This ring turns inside a robot joint's gear unit and carries the arm link on crossed rollers. All heights are from the unit's rear face.

Rollers: 44, 5 x 4.8 mm, tilted 45 degrees alternately, on an 88 mm circle at height 8.3. The outer ring's bore is 89 mm. A lip seal for an 86 mm shaft touches at 15.2.

On top sits a toothed ring. Its flange rests at 17.6, and its 67.996 mm spigot reaches down to 14. A 68 x 0.8 mm O-ring seals under that flange, around the spigot. Sixteen M4 screws come down through it on a 76 mm circle: twelve from 0 degrees, and four midway between these from 45 degrees. They need 5 mm of full thread.

Through the middle passes a thin sleeve, 61.2 mm outside, that flexes by 0.4 mm a side. Its diaphragm lies below, top at 3.2.

The tilting moment is 129 N m. We need 3,000 a year, and they run in grease.

A roller track and a seal track call for hard, ground steel, while sixteen threads call for soft. 100Cr6, hardened by induction on the tracks only, gives both. The ring is turned from a forged blank, drilled and tapped, then hardened and ground.

The outside is 87 mm, which leaves 1 mm to the outer ring, and steps to 86 mm for the seal. The V-groove is 90 degrees, with a relief at its root. The bore of 65 mm clears the sleeve by 1.9 mm a side, and the rear face at 4 clears the diaphragm by 0.8 mm.

A 68 mm seat centres the toothed ring and ends at 13.5, 0.5 mm below the spigot, so that the flange lands first. The O-ring lies in a step 0.65 mm deep, which squeezes its 0.8 mm cord by 19%. The threads are cut with a bottoming tap, and the drilled holes end nearly 2 mm from the track's root.

CAD program (build123d, mm):

```python
"""Inner ring."""

from math import radians, sqrt, tan
from build123d import *

EDGE = 0.4
SMALL_EDGE = 0.2
BURR = 0.1
SEAT_CORNER = 0.6  # against quench cracks
DRILL_POINT = 140
BOLTS = 12
SCREWS, SCREW_START = 4, 45  # the unit's own screws, each midway between two bolts
ROLLER_CIRCLE = 88
ROLLER_Z = 8.3
ROLLER_D = 5
PRELOAD = 0.002  # the grooves are ground tight on the rollers; each pair of rings is gauged, and takes the roller class that gives this
VEE = (ROLLER_D - PRELOAD) / sqrt(2)  # from a roller's centre to the apex of its 90 degree groove
RELIEF_W, RELIEF_DEPTH = 0.8, 3.5
INNER_D = ROLLER_CIRCLE - 1
SEAL_SHAFT = 86
SEAL_LEAD = 0.7
FRONT_GROOVE_D = 70.2
FRONT_SQUEEZED = 0.65
INNER_REAR, INNER_TOP, INNER_BORE, INNER_MOUTH = 4, 17.6, 65, 1.5
LAND_TOP, SEAL_LAND_FOOT = 12.2, 12.7
SPIGOT_D, SPIGOT_SEAT = 68, 13.5
OUTPUT_SCREW, OUTPUT_PITCH, OUTPUT_THREAD, OUTPUT_DRILL = 4, 0.7, 6.1, 7.2  # 5 of full thread from a bottoming tap; the holes end 2 short of the raceway
OUTPUT_CIRCLE = 76


def half_section(points):
    """A closed outline of (r, z), ready to revolve about z."""
    with BuildSketch(Plane.XZ) as section:
        with BuildLine():
            Polyline(*points, close=True)
        make_face()
    return section.sketch


def raceway(side, land, z=ROLLER_Z):
    """The V-groove and its root relief, from rear to front. side: 1 in the outer ring, -1 in the inner; land: the radius at which it opens."""
    r = ROLLER_CIRCLE / 2
    half = [(land, VEE - side * (land - r)), (r + side * (VEE - RELIEF_W / 2), RELIEF_W / 2), (r + side * RELIEF_DEPTH, RELIEF_W / 2)]
    return [(x, z - h) for x, h in half] + [(x, z + h) for x, h in half[::-1]]


def blind_hole(d, depth, drill, drill_depth, mouth=SMALL_EDGE):
    """From z = 0 down: a thread or a pin's seat, then the drilled hole with its point."""
    point = drill / 2 / tan(radians(DRILL_POINT / 2))
    with BuildPart() as hole:
        revolve(half_section([(0, 0), (d / 2 + mouth, 0), (d / 2, -mouth), (d / 2, -depth), (drill / 2, -depth), (drill / 2, -drill_depth), (0, -drill_depth - point)]), Axis.Z)
    return hole.part


r, track, bore, seat, groove = INNER_D / 2, SEAL_SHAFT / 2, INNER_BORE / 2, SPIGOT_D / 2, FRONT_GROOVE_D / 2
floor = INNER_TOP - FRONT_SQUEEZED
tapped = blind_hole(OUTPUT_SCREW, OUTPUT_THREAD, OUTPUT_SCREW - OUTPUT_PITCH, OUTPUT_DRILL, BURR)
with BuildPart() as ring:
    revolve(half_section([
        (bore + INNER_MOUTH, INNER_REAR), (r - EDGE, INNER_REAR), (r, INNER_REAR + EDGE), *raceway(-1, r), (r, LAND_TOP), (track, SEAL_LAND_FOOT),
        (track, INNER_TOP - SEAL_LEAD), (track - EDGE, INNER_TOP), (groove, INNER_TOP), (groove, floor), (seat, floor),
        (seat, SPIGOT_SEAT), (bore, SPIGOT_SEAT), (bore, INNER_REAR + INNER_MOUTH)]), Axis.Z)
    fillet(ring.edges().sort_by_distance((0, seat, SPIGOT_SEAT))[0], SEAT_CORNER)
    with Locations((0, 0, INNER_TOP)):
        with PolarLocations(OUTPUT_CIRCLE / 2, BOLTS):
            add(tapped, mode=Mode.SUBTRACT)
        with PolarLocations(OUTPUT_CIRCLE / 2, SCREWS, SCREW_START):
            add(tapped, mode=Mode.SUBTRACT)

result = ring.part
```
